- Holds the eight spring contacts of one RJ45 port in order, so that they enter the jack body and the board together.
- 480,000 a year; UL 94 V-0; soldered in place.
- Datum: port's middle x, panel face y, board top z (mm).
- Contacts, pressed in from above, are 0.7 wide and 0.5 thick where held, with 0.1 barbs between z 0.15 and 0.6. Places: y 15 at x 2.54, −0.508, −3.556; y 16 at x ±1.524; y 17 at x 3.556, 0.508, −2.54.
- Jack body, entered from the rear at y 18.5: slot 9.35 wide, z 0–1.0, closed at y 7. Side grooves reach x ±6.2 at their narrowest, z 1.0–2.1, meet above the slot, and open at y 3.8 into pockets from x ±4.5 to x ±6.85.
- It must stay put without tools or extra pieces when a plug pushes the contacts.

Half a million small insulators with fine holes mean moulding. PBT-GF30 V0 stands the solder heat and is springy enough for a snap.

- **Plate:** 9.2 wide, 1.5 thick, from y 7 to 18.5. It fills the slot's width and stops at its end.
- **Holes:** eight, open through the plate and 0.66 wide for contacts of 0.7. The 0.04 of squeeze and the barbs hold each contact until it is soldered.
- **Runners:** 0.9 thick, they guide the carrier along the grooves.
- **Hooks:** from y 11.5 forward each runner is freed as an arm 1.1 wide. Its barb reaches x 6.6 and drops into the pocket behind a shoulder at 6.2. On the way in it bends 0.4 over about 8 mm: 1.5 × 1.1 × 0.4 / 8² = 1 % strain, which this plastic takes once. A square tip could catch on the way in: bent by 0.39 at the barb, the arm leans by 1.5 × 0.39 / 7.9 = 0.074, so the tip, 1.8 further on, would swing in by 0.52 to x 4.48, and the pocket starts at 4.5. So the arm's inner face slopes away from y 3.6 to the tip, by 0.3 at the tip, which then passes at x 4.78. The tightest place is now beside the barb, where the arm is 1.6 across: 6.2 − 1.6 = 4.6, which clears the pocket's edge by 0.1.
- **Mould:** holes and hooks all open up or down, so two plates are enough.

The part in CadQuery (millimetres):

```python
"""Contact carrier."""

import cadquery as cq

JACK_D = 18.5
SILL_Y = 3.8
CONTACT_PITCH = 1.016
CONTACT_T = 0.5
HEEL_W = 0.7
SHORT, STRAIGHT, LONG = (15, -1, 34), (16, 0, 20), (17, 1, 0)  # y of the contact's tail, its step aside in pitches; the third value shapes the contact and is not used here
CONTACTS = {1: SHORT, 2: LONG, 3: STRAIGHT, 4: SHORT, 5: LONG, 6: STRAIGHT, 7: SHORT, 8: LONG}
PINS = {n: (CONTACT_PITCH * (4.5 - n + step), row) for n, (row, step, _) in CONTACTS.items()}
CARRIER_W, CARRIER_FRONT, CARRIER_T = 9.2, 7, 1.5
RUNNER_X, RUNNER_Z, RUNNER_T = 6.1, 1.1, 0.9
HOOK_W, HOOK_ROOT, HOOK_TIP, BARB = 1.1, 11.5, 1.8, 0.5
TIP_RELIEF = 0.3  # the bent hook leans, and its tip must still find the pocket
GRIP = 0.04  # interference of the tails in their plastic

carrier = cq.Workplane("XY", origin=(0, CARRIER_FRONT, 0)).box(
    CARRIER_W, JACK_D - CARRIER_FRONT, CARRIER_T, centered=(True, False, False)
)

# runners that end in snap hooks
inner, hook = CARRIER_W / 2 - 0.4, RUNNER_X - HOOK_W
runner = (
    cq.Workplane("XY")
    .workplane(offset=RUNNER_Z)
    .polyline([
        (inner, JACK_D), (inner, HOOK_ROOT), (hook, HOOK_ROOT),
        (hook, SILL_Y - 0.2), (hook + TIP_RELIEF, HOOK_TIP), (RUNNER_X - 0.2, HOOK_TIP),
        (RUNNER_X + BARB, SILL_Y - 0.6), (RUNNER_X + BARB, SILL_Y - 0.2), (RUNNER_X, SILL_Y - 0.2), (RUNNER_X, JACK_D),
    ])
    .close()
    .extrude(RUNNER_T)
)
carrier = carrier.union(runner).union(runner.mirror("YZ"))

heels = (
    cq.Workplane("XY")
    .pushPoints(list(PINS.values()))
    .rect(HEEL_W - GRIP, CONTACT_T)
    .extrude(CARRIER_T)
)

result = carrier.cut(heels)
```
